We need the shaft that drives a micro servo's output gear. Measure heights from the gear deck.

- Lower bush: bore 1.8 mm, from −0.95 to +0.15. A motor lies right under the deck, at −1.0.
- A loose gear, bore 1.82 with a 0.1 chamfer at its upper end, spins on this shaft from 0.2 to 1.95.
- Output gear: 33 teeth, module 0.3, 25°, shift −0.3, at 6.45 mm centres, from 2.0 to 5.25. The shaft turns 3.3 times for each of its turns.
- A 45-tooth wheel, 1.75 wide, is fixed on the shaft from 5.5 to 7.25; its hole can suit you.
- Upper bush: bore 1.5 with a 0.1 chamfer at its lower end, from 7.45 to 9.4.

A neighbouring gear's hub leaves 2.2 mm of radius at the output mesh. At stall the output gear delivers 1.2 N m, and the bushes push back with about 160 N below and 180 N above. Everything runs in grease. We need 5,000 a year.

Ratio and centres fix ten teeth of module 0.3. With 1,200 ÷ 4.95 = 242 N on so small a tooth, I use 16MnCr5, turned, hobbed and case hardened, with ground journals.

Shaft and teeth are one solid piece, since a pin through the middle would weaken the 2.43 mm root. The teeth run on through the wheel's place, shortened to 3.2 mm. The wheel drives them directly, and the full 3.72 mm teeth below form its shoulder. Retaining compound holds the wheel there. The collar above is 2.3 mm, under the root diameter, so the hob can run out over it.

The lower journal is the weak section. It is 1.785 mm across, and 160 N acts 2.33 mm from its shoulder: 160 × 2.33 ÷ 0.558 mm³ = 668 MPa at stall, so that corner gets a 0.15 mm fillet. The upper journal is 1.485 mm. Both have 0.015 mm of play. The lower end stops 0.15 mm above the motor.

The part in CadQuery (millimetres):

```python
"""Third pinion. Solid with its journals; the lower one carries the loose gear too. Its teeth run on, shortened, through the 45-tooth wheel.

z = 0 is its lower end, 0.85 below the gear deck. The constants ending in _Z are heights over the base of the servo's case, where the deck lies at 16.9.
"""

import math
import cadquery as cq

EDGE_BREAK = 0.1
MODULE, ANGLE, COUNT, SHIFT = 0.3, 25, 10, 0.3
ADDENDUM, DEDENDUM, THINNING = 0.9, 1.25, 0.01
SMALL_LEAD_IN = 0.15
ROOF_Z = 24.5
WELL_Z = 16.9
LOWER_BUSH_BORE, LOWER_BUSH_SHANK = 1.8, 0.95
UPPER_BUSH_BORE, UPPER_BUSH_SHANK = 1.5, 1.8
FLANGE_T = 0.15
JOURNAL_PLAY = 0.015
THRUST_GAP = 0.05
THIRD_WHEEL_Z, THIRD_FACE, THIRD_SEAT_D, THIRD_COLLAR_D = 22.4, 1.75, 3.2, 2.3
OUTPUT_WHEEL_Z = 18.9
JOURNAL_R, TOOTH_CHAMFER = 0.15, 0.1
THIRD_PINION_Z = WELL_Z - LOWER_BUSH_SHANK + 2 * THRUST_GAP
UPPER_THRUST_Z = ROOF_Z - FLANGE_T - THRUST_GAP
TIP_D = MODULE * (COUNT + 2 * SHIFT + 2 * ADDENDUM)


def polar(r, angle):
    return (r * math.cos(angle), r * math.sin(angle))


def tooth_flank(top_d):
    """One flank of the tooth on +x as (radius, angle): the bottom of the gap, the end of the root's round, and five points of the involute."""
    alpha, pitch_r = math.radians(ANGLE), MODULE * COUNT / 2
    base_r, root_r = pitch_r * math.cos(alpha), pitch_r + MODULE * (SHIFT - DEDENDUM)
    thickness = MODULE * (math.pi / 2 + 2 * SHIFT * math.tan(alpha)) - THINNING
    half = thickness / (2 * pitch_r) + math.tan(alpha) - alpha
    # The root is one full round, tangent to both flanks; under the base circle they run radially
    gap = math.pi / COUNT - half
    foot = (root_r / math.tan(math.pi / 4 - gap / 2), half)
    end = math.sqrt((top_d / 2 / base_r) ** 2 - 1)
    rolls = [end * k / 4 for k in range(5)]
    involute = [(base_r * math.hypot(1, roll), half - roll + math.atan(roll)) for roll in rolls]
    return [(root_r, math.pi / COUNT), foot, *involute]


def tooth_gaps(bottom, height):
    """What is cut from a blank to leave its teeth, the first on +x."""
    root, foot, *involute = tooth_flank(TIP_D + MODULE / 10)
    step = 2 * math.pi / COUNT

    def at(k, corner, side):
        return polar(corner[0], k * step + side * corner[1])

    gaps = (
        cq.Workplane("XY", origin=(0, 0, bottom))
        .circle(TIP_D / 2 + MODULE)
        .moveTo(*at(0, foot, -1))
    )
    for k in range(COUNT):
        gaps = (
            gaps.lineTo(*at(k, involute[0], -1))
            .spline([at(k, corner, -1) for corner in involute[1:]], includeCurrent=True)
            .threePointArc(at(k, (involute[-1][0], 0), 1), at(k, involute[-1], 1))
            .spline([at(k, corner, 1) for corner in involute[-2::-1]], includeCurrent=True)
            .lineTo(*at(k, foot, 1))
            .threePointArc(at(k, root, 1), at((k + 1) % COUNT, foot, -1))
        )
    return gaps.close().extrude(height)


def circle_at(d, z):
    """Picks the circular edge of diameter d at the height z."""
    return lambda e: abs(e.radius() - d / 2) < 1e-4 and abs(e.Center().z - z) < 1e-4


lower_d, upper_d = LOWER_BUSH_BORE - JOURNAL_PLAY, UPPER_BUSH_BORE - JOURNAL_PLAY
tip_r, seat_r, collar_r = TIP_D / 2, THIRD_SEAT_D / 2, THIRD_COLLAR_D / 2
seat_top = THIRD_WHEEL_Z + THIRD_FACE
upper_end = UPPER_THRUST_Z + FLANGE_T + UPPER_BUSH_SHANK

# From the lower end up
profile = [
    (0, THIRD_PINION_Z),
    (lower_d / 2 - SMALL_LEAD_IN, THIRD_PINION_Z),
    (lower_d / 2, THIRD_PINION_Z + SMALL_LEAD_IN),
    (lower_d / 2, OUTPUT_WHEEL_Z),
    # the teeth's lower ends are chamfered where they slide into mesh
    (tip_r - TOOTH_CHAMFER, OUTPUT_WHEEL_Z),
    (tip_r, OUTPUT_WHEEL_Z + TOOTH_CHAMFER),
    (tip_r, THIRD_WHEEL_Z),
    (seat_r, THIRD_WHEEL_Z),
    (seat_r, seat_top - SMALL_LEAD_IN),
    (seat_r - SMALL_LEAD_IN, seat_top),
    (collar_r, seat_top),
    (collar_r, UPPER_THRUST_Z),
    (upper_d / 2, UPPER_THRUST_Z),
    (upper_d / 2, upper_end - SMALL_LEAD_IN),
    (upper_d / 2 - SMALL_LEAD_IN, upper_end),
    (0, upper_end),
]

pinion = (
    cq.Workplane("XZ", origin=(0, 0, -THIRD_PINION_Z))
    .polyline(profile)
    .close()
    .revolve(360, (0, 0, 0), (0, 1, 0))
)
pinion = (
    pinion.edges("%CIRCLE")
    .filter(circle_at(lower_d, OUTPUT_WHEEL_Z - THIRD_PINION_Z))
    .fillet(JOURNAL_R)
)
pinion = (
    pinion.edges("%CIRCLE")
    .filter(circle_at(upper_d, UPPER_THRUST_Z - THIRD_PINION_Z))
    .fillet(EDGE_BREAK)
)

result = pinion.cut(tooth_gaps(OUTPUT_WHEEL_Z - THIRD_PINION_Z, seat_top - OUTPUT_WHEEL_Z))
```
